Inside our milling machine's tilting head, an upright shaft carries a bevel gear and a spur gear. Design the carrier for its bearings. Datums: the head's flat rear face and the horizontal swivel axis.

- Shaft: 42 mm in front of the face. Its two taper bearings have 62 x 19.5 mm cups, backs outward, 108 mm below the axis and 152 mm above.
- Gears: the shaft's bevel gear is 165 mm across. An equal one enters from behind, along the swivel axis. Their mesh must survive removal and refitting. The spur gear is 156 mm across and lies 88 to 124 mm above the axis.
- Load: 23 kN sideways on the upper bearing, 7 kN on the lower; double at a stall.
- Room: an opening 87 mm deep, from 120 mm below the axis to 163 mm above, 176 mm wide, at the top 104 mm. From 40 to 140 mm above the axis it is deeper, for the gears. Behind the face: a 350 mm circle, 45 mm deep, with a 30 mm shaft 141 mm to one side. A 16 mm oil pipe, 161 mm above the axis, ends 27 mm behind the face; as the head tilts, it sweeps 45° each way.

Oil splash; 300 a year.

Both bevel gears need the space where a solid plate would be. So the carrier is a frame, 22 mm thick, round a window of 172 x 215 mm. The gears reach into it, clear of its edges. Two lugs reach forward from the frame through the head's opening and hold the bearings.

Both 62 mm seats are bored in one line, so the bearings are true to each other. The cups push outward, against circlips in 65 mm grooves.

About 11 mm of iron surrounds each bore. If the upper lug's nose takes half of the 23 kN, it sees 11 500 / (11 x 26), about 40 MPa in plain tension, and twice that at a stall. The bar above the window sees more, as the load stands 53 mm in front of the frame's middle and bends that bar out of its plane. Taken as held at the side posts, 190 mm apart, the bar carries 23 000 x 53 x 51 / 190, about 330 N m, beside the lug. Over 31 x 22² / 6 that is about 130 MPa, and 260 at a stall; GJS-600 yields at about 370. The bar's ends are weaker, only 17 mm wide at the window's upper corners. I round those two corners 20 mm, which still clears the gears; rounded 6 mm like the lower two, they would leave 12 mm. I choose GJS-600 because it is stiffer than grey iron, which keeps the gears in mesh, and does not crack under a shock.

Four M12 screws clamp the frame. Two 12 mm dowels, reamed through carrier and head together, bring it back to the same place. The oil pipe sets the height of the upper two screws: their heads stand 34 mm behind the face, 7 mm past the pipe's end. At 98 mm above the axis they would overlap it by 0.1 mm at 45° of tilt, so I put them at 94 mm, which leaves a gap of nearly 4 mm. I ask the head's designer to tap its upper two holes at 94 mm as well. The shape suits sand casting, with only joint faces, bores and holes machined.

The part in CadQuery (millimetres):

```python
"""Bevel carrier. z = 0 is the swivel axis; the head's rear face is y = 190, and y grows to the rear."""

import cadquery as cq

DRAFT = 1.2
SMALL_STOCK = 2.5
STOCK = 4
BORE_CIRCLIPS = {35: (37, 1.5), 47: (49.5, 1.75), 62: (65, 2)}  # DIN 472: groove, thickness
SPIGOT_END = 190
HEAD_TEETH = 37
HEAD_CENTRES = 4 * HEAD_TEETH
CARRIER_SEATS = (-108, 152)
CARRIER_THICK = 22
CARRIER_SCREWS = [(x, z) for x in (-108, 108) for z in (-70, 94)]  # the upper heads clear the oil pipe at 45 degrees of tilt
CARRIER_DOWELS = [(108, 65), (-108, -35)]


def carrier_casting():
    """A frame with two bearing lugs, parted at its back."""
    low, high = CARRIER_SEATS
    front, back = SPIGOT_END - SMALL_STOCK, SPIGOT_END + CARRIER_THICK
    tip = HEAD_CENTRES - 42

    lugs = cq.Workplane("XZ")
    for z0, z1 in ((low - 8, low + 20), (high - 23, high + 7)):
        lug = (
            cq.Workplane("XZ", origin=(0, back, (z0 + z1) / 2))
            .rect(90, z1 - z0)
            .extrude(back - tip, taper=DRAFT)
        )
        lugs = lugs.union(lug)
    lug_outline = (
        cq.Workplane("XY", origin=(0, 0, low - 8))
        .polyline([(41.5, tip), (44, back), (-44, back), (-41.5, tip)])
        .close()
        .extrude(high - low + 15)
        .edges("|Z and <Y")
        .fillet(40)
    )
    lugs = lugs.intersect(lug_outline)

    half = [(90, low - 9), (123, -90), (123, 114), (58, high + 7.5)]
    corners = half + [(-x, z) for x, z in reversed(half)]
    frame = (
        cq.Workplane("XZ", origin=(0, back, 0))
        .placeSketch(cq.Sketch().polygon(corners + corners[:1]).vertices().fillet(8))
        .extrude(back - front, taper=DRAFT)
    )
    z0, z1 = low + 21, high - 24
    window = (
        cq.Workplane("ZX", origin=(0, front, (z0 + z1) / 2))
        .placeSketch(
            cq.Sketch()
            .rect(z1 - z0, 172)
            .vertices("<X")
            .fillet(6)
            .reset()
            .vertices(">X")  # the sketch's x points up: these corners widen the upper bar's ends
            .fillet(20)
        )
        .extrude(back - front, taper=DRAFT)
    )
    return lugs.union(frame.cut(window))


low, high = CARRIER_SEATS
groove, thick = BORE_CIRCLIPS[62]

carrier = carrier_casting()
for side in (-1, 1):
    carrier = carrier.cut(
        cq.Workplane("XY", origin=(side * 87.5, SPIGOT_END - STOCK / 2, (low + high + 20) / 2))
        .box(75, STOCK, high - low + 40)
    )
carrier = carrier.cut(
    cq.Workplane("XY", origin=(0, HEAD_CENTRES, low - 10)).circle(62 / 2).extrude(high - low + 40)
)
for z in (low - thick - 0.1, high):
    carrier = carrier.cut(
        cq.Workplane("XY", origin=(0, HEAD_CENTRES, z)).circle(groove / 2).extrude(thick + 0.1)
    )
carrier = (
    carrier.copyWorkplane(cq.Workplane("XZ", origin=(0, SPIGOT_END, 0)))
    .pushPoints(CARRIER_SCREWS)
    .hole(13.5, CARRIER_THICK)
    .pushPoints(CARRIER_DOWELS)
    .hole(12, CARRIER_THICK)
)

result = carrier
```
